One piece for both ends of a guide block, 40,000 a year, turns four rows of 5 × 8.8 mm rollers into their return tubes at 100 m/min and 0 to 70 °C, and keeps them in off the rail. Measured across from the centre of the 45 mm rail, up from the underside and out from the steel body, the rail's top is at 30 mm, each leg's circuits cross at 26.5/15, rows and tubes lie 9.75 away at 45°, and turns centre 6.2 out and 0.7 in, round press-fitted guides; retainer pins (1.6 mm) enter at 19/32.4, tenons (7 × 2.2 mm) at 14.5/15, and bottom seals run beneath. Sleeved M3 and M4 screws stand at 38.6/15 and 32/31, the M4 pair holding a 3.6 mm seal and 1.5 mm scraper that must come off alone; a G1/8 nipple with 5.5 mm of thread enters at 0/42 to feed every roller.

Turns, seats and grease ways all fit into one acetal moulding, on which greased rollers slide easily. The turns open toward the body and the hollows outward, so both draw.

- **Depth:** the deeper turn reaches 6.2 + 12.4 = 18.6 mm. A depth of 20 mm leaves 1.4 mm of wall over it.
- **Lips:** they leave about 8.2 mm in front of an 8.8 mm roller. They keep it in when the block is off the rail, and lift it into the turn by its chamfers.
- **Grease:** a 1.5 × 1.5 mm groove runs from the port to a fork at both turns of each leg. The body's end closes it, so no long cores are needed.
- **Port:** a neck 13 mm across carries the thread through the seal. The nipple then enters by 5.5 − 1.5 = 4 mm; behind the seal it would catch only 0.4 mm.
- **Seal change:** the M3 heads sink into notches 3.6 mm deep under the seal, so the cap stays on when the seal comes off.

The model, in CadQuery:

```python
"""End cap."""

from math import radians, sqrt, tan
import cadquery as cq

DRAFT = 0.5
SLANT = tan(radians(DRAFT))
FIT = 0.1  # clearance a side of mouldings in their seats
GRIP = 0.03  # interference a side of the turn guides, which stay in a filled cap
ROOT2 = sqrt(2)
RAIL_W, RAIL_H, RAIL_FOOT = 45, 38, -8
RAIL_WAIST, RAIL_CHAMFER = 28, 1
RAIL_GAP, SCOOP_GAP = 0.5, 0.2  # plastics stand off the rail, less on its raceways
ROLLER_D, ROLLER_L, ROLLER_CHAMFER = 5, 8.8, 0.7
END_PLAY = 0.25
PLAY = 0.3
CROSS_Y, CROSS_Z = 26.5, 15  # where the two circuits of a leg cross
TURN_R, DEEP, SHALLOW, TURN_FLAT = 9.75, 6.2, -0.7, 0.2  # the turns' radius, and their centres beyond the body's ends
SCOOP, SCOOP_T, SCOOP_ANGLE = 5.4, 0.6, 40  # the tip: beyond its turn's centre, thickness and wedge
CONTACT_L = ROLLER_L - 2 * ROLLER_CHAMFER
PASSAGE_W, PASSAGE_H = ROLLER_L + END_PLAY, ROLLER_D + PLAY
CORNER = (CONTACT_L + ROLLER_D) / 2 / ROOT2  # from a roller's centre to its chamfers
PASSAGE_CORNER = CORNER + END_PLAY / 2
RACE = TURN_R - ROLLER_D / 2  # from the crossing to the body's raceway
TURN_IN, TURN_OUT = TURN_R - PASSAGE_H / 2, TURN_R + PASSAGE_H / 2
NOSE = 8.1  # to the flat between the raceways
DOWEL_D = 4.5
CHANNEL_Y = 24.2
REBATE_Y, REBATE_H = 28.5, 2.2  # for the bottom seal
SLOT_Y, SLOT_W = 30.5, 1.2  # holds the bottom seal's edge all along body and caps
BORE_D = 11.2
EAR_T = 1.2
EAR_L = 2.4
TUBE_GAP, RETAINER_GAP = 0.4, 0.15
TENON_T = 2.2
TENON_W = 7
TENON_L = 9
PIN_D = 1.6
PIN_L = 2.5
PIN_Y = 19
PIN_Z = 32.4
CAP_L, CAP_W, CAP_H, CAP_CHAMFER = 20, 84, 51, 1.8
WALL, FLOOR, RIB_T, RIB_Y = 2, 3.5, 1.5, 18
PAD_W, PAD_H = 22, 0.8
RING_D, RING_DEPTH, RING_X = 10.5, 1.2, 8.5  # top port: seat of an O-ring 7.5 x 1.5, under an adapter on the machine's table
PIERCE_D, PIERCE_DEPTH = 1.5, 1.6  # blind until pierced
SIDE_PORT_D, SIDE_PORT_Z = 8.5, 38.5
SIDE_CORE, SIDE_DEPTH, SIDE_BOSS = 7, 8, 13  # blind until pierced and tapped M8x1 for a nipple DIN 71412
FIELD_L, FIELD_H, FIELD_Z, FIELD_DEPTH = 8, 24, 19, 0.3
PORT_Z = 42
PORT_D = 9.73
PORT_DEPTH = 13.6
PORT_BORE = 8.5
PORT_BOSS = 15.5
PORT_NECK = 13  # carries the thread through the end seal, so that a nipple DIN 71412 reaches it
OILWAY_W, OILWAY_DEPTH, FORK_W, FORK_H = 1.5, 1.5, 6.2, 2.6
SIDE_WELL = dict(y=31.5, z=39, width=3, height=6, depth=14.5)  # a side port is pierced into it
TOP_WELL = dict(y=0, z=48.6, width=4, height=1.5, depth=9.5)  # the top port likewise
RELIEFS = [dict(y=37.5, z=39, width=5, height=8, depth=3.5), dict(y=CROSS_Y, z=4.6, width=3.5, height=2, depth=9)]
WELL_R = 0.6
LEG_SCREW_Y, NOTCH_W, NOTCH_DEPTH = 38.6, 6, 3.6
END_SCREW_Y = 32
END_SCREW_Z = 31
SPACER_CLEAR = 6.3
BOSS_D = 10
HOOK_Y, HOOK_Z, HOOK_L = 25.2, 0.2, 5  # under each end of the bottom seals
SEAL_T = 3.6
PORT_FLOOR = CAP_L + SEAL_T - PORT_DEPTH
NOSE_Y = CROSS_Y - NOSE
LEDGE_H = REBATE_H - SLOT_W
LEG_SCREWS = [(side * LEG_SCREW_Y, CROSS_Z) for side in (1, -1)]
END_SCREWS = [(side * END_SCREW_Y, END_SCREW_Z) for side in (1, -1)]
LEGS = [cq.Location((CROSS_Y, CROSS_Z, 0), (0, 0, 1), -45), cq.Location((-CROSS_Y, CROSS_Z, 0), (0, 0, 1), 135)]


def mirrored(half):
    return half + [(-x, y) for x, y in reversed(half)]


def drafted(points, z, length, slant=SLANT):
    """A prism on a counterclockwise polygon at z; its sides lean inwards, or outwards if the slant is negative."""
    up = cq.Vector(0, 0, 1)
    start = [cq.Vector(x, y, z) for x, y in points]
    normals = [up.cross(b - a).normalized() for a, b in zip(start, start[1:] + start[:1])]
    lean = abs(length) * slant
    end = [p + (m + n) * (lean / (1 + m.dot(n))) + up * length
           for p, m, n in zip(start, normals[-1:] + normals[:-1], normals)]
    wires = [cq.Wire.makePolygon(corners, close=True) for corners in (start, end)]
    return cq.Workplane(obj=cq.Solid.makeLoft(wires, True))


def blocks(y, z, width, height, length, taper=DRAFT):
    """A block on the cap's inner face, and its like on the other side."""
    return cq.Workplane("XY").pushPoints(list({(y, z), (-y, z)})).rect(width, height).extrude(length, taper=taper)


def slope(y, distance):
    """Height over the crossing, at y, of a plane that lies parallel to the upper raceway."""
    return y - CROSS_Y + distance * ROOT2


def rail_section(gap, race_gap):
    race = RACE + ROLLER_D - race_gap
    side, waist, top = RAIL_W / 2 + gap, RAIL_WAIST / 2 + gap, RAIL_FOOT + RAIL_H + gap
    corner = RAIL_CHAMFER + gap * (2 - ROOT2)
    return mirrored([(side, RAIL_FOOT), (side, CROSS_Z - slope(side, race)), (waist, CROSS_Z - slope(waist, race)),
                     (waist, CROSS_Z + slope(waist, race)), (side, CROSS_Z + slope(side, race)),
                     (side, top - corner), (side - corner, top)])


def end_outline(inset):
    side, top = CAP_W / 2 - inset, CAP_H - inset
    return mirrored([(side, inset), (side, top - CAP_CHAMFER), (side - CAP_CHAMFER, top)])


def rebate_section():
    return mirrored([(REBATE_Y, 0), (REBATE_Y, LEDGE_H), (SLOT_Y, LEDGE_H), (SLOT_Y, REBATE_H)])


def turn(centre, grow, width, corner=0):
    """What lies within a turn's centre line, grown by so much, and so wide at its apex; the shallow turn spans x, the deep one y."""
    radius = TURN_R + grow
    top = centre + radius
    spread = (top - SHALLOW) * SLANT
    half = width / 2 + spread
    arch = (
        cq.Workplane("XZ", origin=(0, half, 0))
        .polyline(mirrored([(radius, SHALLOW), (radius - spread, top)])).close()
        .extrude(2 * half)
        .edges("|Y and >Z").fillet(radius - TURN_FLAT)
    )
    if corner:
        arch = arch.faces("<Y or >Y").edges("not <Z").chamfer(corner + spread)
    flanks = (
        cq.Workplane("YZ", origin=(-CAP_L, 0, 0))
        .polyline(mirrored([(width / 2 + top * SLANT, 0), (width / 2 - top * SLANT, 2 * top)])).close()
        .extrude(2 * CAP_L)
    )
    return arch.intersect(flanks).rotate((0, 0, 0), (0, 0, 1), 90 if centre == DEEP else 0)


def turn_passage(centre):
    """Its bevelled corners carry the retainers' lips on round the turn: they lift each roller off the rail by its chamfers."""
    return turn(centre, PASSAGE_H / 2, PASSAGE_W, (PASSAGE_W + PASSAGE_H) / 2 - PASSAGE_CORNER * ROOT2)


def saddle(grow):
    """The cross guide's outside: the deep turn runs over its back, and the cap grips its sides and shoulders."""
    back = turn(DEEP, grow - PASSAGE_H / 2, 2 * (TURN_IN - ROLLER_CHAMFER + grow))
    return back.intersect(cq.Workplane("XY").polygon(4, 2 * ROOT2 * (NOSE + grow)).extrude(CAP_L, taper=DRAFT))


def tenon_section(grow):
    """Its foot lies in the open, at the rail's waist."""
    foot, head = RAIL_WAIST / 2, RAIL_WAIST / 2 + RAIL_GAP + TENON_T + grow
    half = TENON_W / 2 + ROOT2 * grow
    wide, narrow = half + RAIL_GAP, half - TENON_T - grow
    return [(foot, CROSS_Z - wide), (head, CROSS_Z - narrow), (head, CROSS_Z + narrow), (foot, CROSS_Z + wide)]


def turn_pocket():
    """The room in one leg of the cap: both turns, and the seats of guides and tubes."""
    pocket = turn_passage(SHALLOW).union(turn_passage(DEEP)).union(saddle(-GRIP))
    tip = SCOOP_GAP + SCOOP_T - RACE - ROLLER_D
    for plane, centre in (("XZ", SHALLOW), ("YZ", DEEP)):  # between the lips, the tips stand back from the rollers' way
        pocket = pocket.union(
            cq.Workplane(plane).workplane(offset=-CONTACT_L / 2)
            .polyline([(-TURN_OUT, centre), (tip + WALL * tan(radians(SCOOP_ANGLE)), centre + SCOOP + WALL),
                       (tip, centre + SCOOP), (-TURN_OUT, centre + SCOOP)]).close()
            .extrude(CONTACT_L)
        )
    ears = (  # the tubes' ears
        cq.Workplane("XY")
        .moveTo(TURN_R, 0).rect(2 * EAR_T + FIT, BORE_D)
        .moveTo(0, TURN_R).rect(BORE_D, 2 * EAR_T + FIT)
        .extrude(EAR_L + TUBE_GAP, taper=DRAFT)
    )
    return pocket.union(ears)


def cap_coring():
    """The hollows behind the end seal, which leave walls round turns, ports and screws."""
    shells = [turn(centre, PASSAGE_H / 2 + WALL, PASSAGE_W + 2 * WALL) for centre in (SHALLOW, DEEP)] + [saddle(RIB_T)]
    ribs = [(0, PORT_Z, RIB_T, CAP_H / 2, CAP_L), (RIB_Y, PORT_Z, RIB_T, CAP_H / 2, CAP_L),
            (0, CAP_H, RING_D, 4 * WALL, CAP_L),  # under the top port
            (CROSS_Y, 0, 2 * (SLOT_Y + RIB_T - CROSS_Y), CROSS_Z, DEEP + TURN_IN),  # under the cross guides
            (0, CROSS_Z + NOSE, 2 * CHANNEL_Y, 2 * NOSE, SHALLOW + TURN_OUT),  # behind the shallow turns' tips
            (0, CROSS_Z, 2 * (NOSE_Y + RIB_T), TENON_W, DEEP + TURN_IN),  # over the tenons
            (CAP_W / 2, CROSS_Z, CAP_W - 2 * LEG_SCREW_Y, NOTCH_W + 2 * RIB_T, CAP_L),  # beside the leg screws
            (CAP_W / 2, SIDE_PORT_Z, CAP_W - 2 * (CROSS_Y + WALL), SIDE_BOSS, (CAP_L + SIDE_BOSS) / 2)]  # round the side ports
    depth = CAP_L - FLOOR
    sill = mirrored([(SLOT_Y + RIB_T, -REBATE_H - RIB_T), (SLOT_Y + RIB_T, REBATE_H + RIB_T)])
    coring = (
        drafted(end_outline(WALL), CAP_L, -depth)
        .cut(drafted(rail_section(RAIL_GAP + WALL, SCOOP_GAP + WALL), CAP_L, -depth, -SLANT))
        .cut(drafted(sill, CAP_L, -depth, -SLANT))
    )
    for leg in LEGS:
        for shell in shells:
            coring = coring.cut(shell.val().moved(leg))
    for places, d in (([(0, PORT_Z)], PORT_BOSS), (LEG_SCREWS, NOTCH_W + 2 * RIB_T)):
        coring = coring.cut(cq.Workplane("XY").pushPoints(places).circle(d / 2).extrude(CAP_L, taper=DRAFT))
    for rib in ribs:
        coring = coring.cut(blocks(*rib))
    return coring


def cap_blank():
    pad = mirrored([(PAD_W / 2 + PAD_H, CAP_H - PAD_H), (PAD_W / 2 - PAD_H, CAP_H + PAD_H)])
    return (
        drafted(end_outline(0), 0, CAP_L)
        .union(drafted(pad, 0, CAP_L))
        .cut(drafted(rail_section(RAIL_GAP, SCOOP_GAP), 0, CAP_L, -SLANT))
        .cut(drafted(rebate_section(), CAP_L / 2, CAP_L, -SLANT))
        .cut(drafted(rebate_section(), CAP_L / 2, -CAP_L, -SLANT))
    )


cap = cap_blank().cut(cap_coring())

# the bosses centre the end seal
cap = cap.union(cq.Workplane("XY").pushPoints(END_SCREWS).circle(BOSS_D / 2).extrude(CAP_L + SEAL_T, taper=DRAFT))
# plug or nipple clamps the scraper on this neck
cap = cap.union(cq.Workplane("XY", origin=(0, PORT_Z, CAP_L)).circle(PORT_NECK / 2).extrude(SEAL_T, taper=DRAFT))

pocket = turn_pocket()
for leg in LEGS:
    cap = cap.cut(pocket.val().moved(leg))

# centre retainers
seat = drafted(tenon_section(2 * FIT), 0, TENON_L + 2 * RETAINER_GAP)
cap = cap.cut(seat).cut(seat.mirror("YZ"))

# upper retainers
cap = cap.cut(
    cq.Workplane("XY").pushPoints([(PIN_Y, PIN_Z), (-PIN_Y, PIN_Z)])
    .circle(PIN_D / 2 + FIT).extrude(PIN_L + RETAINER_GAP)
)

# hooks under the bottom seals
hook = (
    cq.Workplane("XY", origin=(HOOK_Y, HOOK_Z, CAP_L - HOOK_L))
    .rect(REBATE_Y + FIT - HOOK_Y, LEDGE_H - HOOK_Z, centered=False)
    .extrude(HOOK_L)
)
cap = cap.union(hook).union(hook.mirror("YZ"))

# screw holes, narrowest halfway through the cap
for places, d in ((END_SCREWS, SPACER_CLEAR), (LEG_SCREWS, DOWEL_D)):
    holes = (
        cq.Workplane("XY", origin=(0, 0, -CAP_L / 2)).pushPoints(places)
        .circle(d / 2 + CAP_L * SLANT).extrude(CAP_L, taper=DRAFT)
    )
    cap = cap.cut(holes).cut(holes.mirror("XY", (0, 0, CAP_L / 2)))

# the leg screws' heads, open to the sides
cap = cap.cut(
    cq.Workplane("XY", origin=(0, 0, CAP_L - NOTCH_DEPTH))
    .pushPoints([(CAP_W / 2, CROSS_Z), (-CAP_W / 2, CROSS_Z)])
    .slot2D(CAP_W - 2 * LEG_SCREW_Y + NOTCH_W, NOTCH_W)
    .extrude(NOTCH_DEPTH)
)

cap = cap.cut(cq.Workplane("XY", origin=(0, PORT_Z, PORT_FLOOR)).circle(PORT_D / 2).extrude(PORT_DEPTH))
cap = cap.cut(cq.Workplane("XY", origin=(0, PORT_Z, 0)).circle(PORT_BORE / 2).extrude(PORT_FLOOR, taper=DRAFT))

# oilway: from the port down each leg, where it forks into both turns
oilways = [
    (0, PORT_Z, 2 * CROSS_Y + OILWAY_W, OILWAY_W),
    (0, (PORT_Z + TOP_WELL["z"]) / 2, OILWAY_W, TOP_WELL["z"] - PORT_Z),
    (CROSS_Y, (PORT_Z + CROSS_Z + NOSE) / 2, OILWAY_W, PORT_Z - CROSS_Z - NOSE),
    (CROSS_Y, CROSS_Z + NOSE, FORK_W, FORK_H),
    ((CROSS_Y + SIDE_WELL["y"]) / 2, SIDE_WELL["z"], SIDE_WELL["y"] - CROSS_Y, OILWAY_W),
]
for oilway in oilways:
    cap = cap.cut(blocks(*oilway, OILWAY_DEPTH, taper=0))

for well in (SIDE_WELL, TOP_WELL, *RELIEFS):
    cap = cap.cut(
        cq.Workplane("XY")
        .pushPoints(list({(well["y"], well["z"]), (-well["y"], well["z"])}))
        .rect(well["width"] - 2 * WELL_R, well["height"] - 2 * WELL_R)
        .offset2D(WELL_R)
        .extrude(well["depth"], taper=DRAFT)
    )

for s in (1, -1):
    side = cq.Workplane(cq.Plane((s * CAP_W / 2, SIDE_PORT_Z, CAP_L / 2), (0, 1, 0), (s, 0, 0)))
    cap = cap.copyWorkplane(side).cskHole(SIDE_CORE, SIDE_PORT_D, 90, depth=SIDE_DEPTH)
    cap = cap.cut(
        cq.Workplane("XY").box(2 * FIELD_DEPTH, FIELD_H, FIELD_L).translate((s * CAP_W / 2, FIELD_Z, CAP_L / 2))
    )

top = cq.Workplane("ZX", origin=(0, CAP_H + PAD_H, RING_X))
cap = cap.copyWorkplane(top).cboreHole(PIERCE_D, RING_D, RING_DEPTH, depth=PIERCE_DEPTH)

result = cap
```
